The electronics bay of a small satellite is built and tested by itself, then bolted on to the sail section. It needs a floor that carries the battery and a stack of boards. Two a year. x and y count from the middle.

- Outline: inside a 100 mm square whose corners slide in a dispenser. The floor must never stand out.
- Frame above: M2.5 threads at (45, 25) and its three quarter-turns.
- Battery: M2.5 threads at ±36, ±36. Battery and boards weigh 0.55 kg and see 100 g at launch.
- The underside lies flat on the next section.
- M3 bolts at ±45.5, ±45.5 and 3 mm dowels at (38.5, 45) and (-38.5, -45) pass through to the frame.
- A plug of 10.8 × 4.6 mm, with its leads, must pass at (38.5, -10).
- Mass counts.

This is a flat plate with holes, so I cut it by laser from 6061-T6 sheet, drill the screw holes in a jig and anodise it.

Flush screw heads settle the thickness. An M2.5 countersink is 1.35 mm deep, so 3 mm leaves 1.65 under the head. The battery's four screws hold 0.55 × 9.81 × 100 = 540 N, or 135 N each. That is 40 MPa in an M2.5 thread.

The outline is 99.6 mm square, 0.2 inside the section all round, so a small error of cutting or placing doesn't reach the dispenser. Bolts and dowels pass through 3.4 mm holes: the dowels are there to locate the frame, and the floor mustn't fight them.

The plug's way is 8 × 13 mm with rounded corners. A window of 36 × 50 mm in the middle, where nothing is fastened, saves about 14 g.

The part in CadQuery (millimetres):

```python
"""Bus floor."""

import cadquery as cq

SIDE = 100
RAIL_R = 1
CLEARANCE = {2: 2.4, 2.5: 2.9, 3: 3.4}
SUNK_HEAD = 2.24  # ISO 10642: head diameter over thread diameter
END_PLAY = 0.2
FLOOR_T = 3  # the floor makes the bus a module of its own
FLOOR_SIDE = SIDE - 2 * END_PLAY
FLOOR_WINDOW = (50, 36, 6)
FLOOR_SCREW = (45, 25)
PLUG_WAY = (8, 13, 2.1)  # the heaters' plug passes floor and frame here: width, length, corner
PLUG_WAY_AT = (38.5, -10)
WINDOW = (82, 92, 4)  # width, height, corner
BAR = (SIDE + WINDOW[0]) / 4  # middle of a corner bar
FRAME_DOWEL = (38.5, 45, 12)  # x, y, length
STACK = 36  # stack screws, from the axis along x and y


def all_round(x, y):
    """The point on each of the four sides."""
    return [(x, y), (-y, x), (-x, -y), (y, -x)]


def square_corners(half):
    return all_round(half, half)


def rounded_plate(width, length, corner):
    return (
        cq.Workplane("XY")
        .box(width, length, FLOOR_T, centered=(True, True, False))
        .edges("|Z")
        .fillet(corner)
    )


FRAME_DOWELS = [FRAME_DOWEL[:2], (-FRAME_DOWEL[0], -FRAME_DOWEL[1])]
FLOOR_SCREWS = all_round(*FLOOR_SCREW)

window_length, window_width, window_corner = FLOOR_WINDOW
plug_way = rounded_plate(*PLUG_WAY).translate((*PLUG_WAY_AT, 0))

floor = (
    rounded_plate(FLOOR_SIDE, FLOOR_SIDE, RAIL_R)
    .cut(rounded_plate(window_width, window_length, window_corner))
    .cut(plug_way)
    .faces(">Z")
    .workplane(origin=(0, 0, 0))
    .pushPoints(square_corners(BAR) + FRAME_DOWELS)
    .hole(CLEARANCE[3])
)

# countersunk from below, where the workplane's y axis points to -y
floor = (
    floor.faces("<Z")
    .workplane(origin=(0, 0, 0))
    .pushPoints([(x, -y) for x, y in FLOOR_SCREWS + square_corners(STACK)])
    .cskHole(CLEARANCE[2.5], SUNK_HEAD * 2.5, 90)
)

result = floor
```
